Additions reach a 10 L stirred culture vessel through hoses of 3.2 mm bore, and this part leads one such hose through the lid and offers a second hose of the same bore a hold inside. The lid is 16 mm thick there, with a plain 10 mm hole whose lower edge is bevelled to 10.8 mm; both faces can be reached while the lid is off, and the part must be replaceable. It has to hold 0.5 bar and a hose pushed on by hand at about 25 N, and bear steam at 121 °C, detergent and 70% ethanol; 900 are needed a year.

One piece turned from 316 bar bears the steam and the cleaning agents and has no inner joints to seal.

It enters from below. A 13 mm collar lies against the lid's underside, so vessel pressure pushes it home, and everything above the collar passes the 10 mm hole. An M10 x 1 thread ends 6 mm above the lid: 5 mm for a thin nut and 1 mm to spare.

An O-ring 8.5 x 1 seals on the shank. Its groove leaves (10 − 8.5) / 2 = 0.75 mm for the 1 mm cord, a squeeze of 25%. It sits about 3 mm above the underside, so the thread stays outside the sterile space.

Both ends carry a barb. The 4.2 mm crest stretches the hose by 31%, and the 3.7 mm stem behind it lets the hose close again. The 2.5 mm bore leaves 0.5 mm of wall at the 3.5 mm tips.

The model, in OpenSCAD:

```openscad
// Hose nipple.

$fn = 96;

LID_T = 16;
SMALL_D = 10;  // the lid's hole, and the M10 x 1 thread
COLLAR_D = 13;
COLLAR_T = 3;
PLAY = 0.05;
SMALL_RING = 8.5;
SMALL_RING_Z = 3.15;
SMALL_GROOVE = 1.5;
NUT_T = 5;
STUD_TOP = LID_T + NUT_T + 1;
// for hose of 3.2 bore
BARB_STEM = 3.7;
BARB_CREST = 4.2;
BARB_BORE = 2.5;
BARB_TOP = 35;
BARB_LOW = -12;
eps = 0.01;

// Half section from an outline of (diameter, z) points.
module outline(points) {
    polygon([for (p = points) [p[0] / 2, p[1]]]);
}

// A diameter from z0 to z1, with chamfers at its low and high end.
module step(d, z0, z1, low = 0, high = 0) {
    outline([
        [0, z0], [d - 2 * low, z0], [d, z0 + low],
        [d, z1 - high], [d - 2 * high, z1], [0, z1]
    ]);
}

module bore(d, z0, z1) {
    translate([0, z0 - eps])
        square([d / 2, z1 - z0 + 2 * eps]);
}

module groove(root, z0, z1) {
    outline([[root, z0], [2 * root, z0], [2 * root, z1], [root, z1]]);
}

module barb(root, tip, stem = BARB_STEM, crest = BARB_CREST) {
    way = tip > root ? 1 : -1;
    outline([
        [0, root], [stem + 0.9, root],
        [stem, tip - 7.6 * way], [stem, tip - 4.6 * way],
        [crest, tip - 4 * way], [stem - 0.2, tip], [0, tip]
    ]);
}

// Collar, sealed shank and M10 x 1 thread; it enters the lid from below.
module small_adapter(top) {
    difference() {
        union() {
            step(COLLAR_D, -COLLAR_T, 0, low = 0.4);
            step(SMALL_D - PLAY, 0, LID_T - 1);
            step(SMALL_D, LID_T - 1, top, high = 0.6);
        }
        groove(SMALL_RING, SMALL_RING_Z - SMALL_GROOVE / 2, SMALL_RING_Z + SMALL_GROOVE / 2);
        groove(8.6, LID_T - 3, LID_T - 1);
    }
}

module nipple() {
    rotate_extrude()
        difference() {
            union() {
                small_adapter(STUD_TOP);
                barb(STUD_TOP, BARB_TOP);
                barb(-COLLAR_T, BARB_LOW);
            }
            bore(BARB_BORE, BARB_LOW, BARB_TOP);
        }
}

nipple();
```
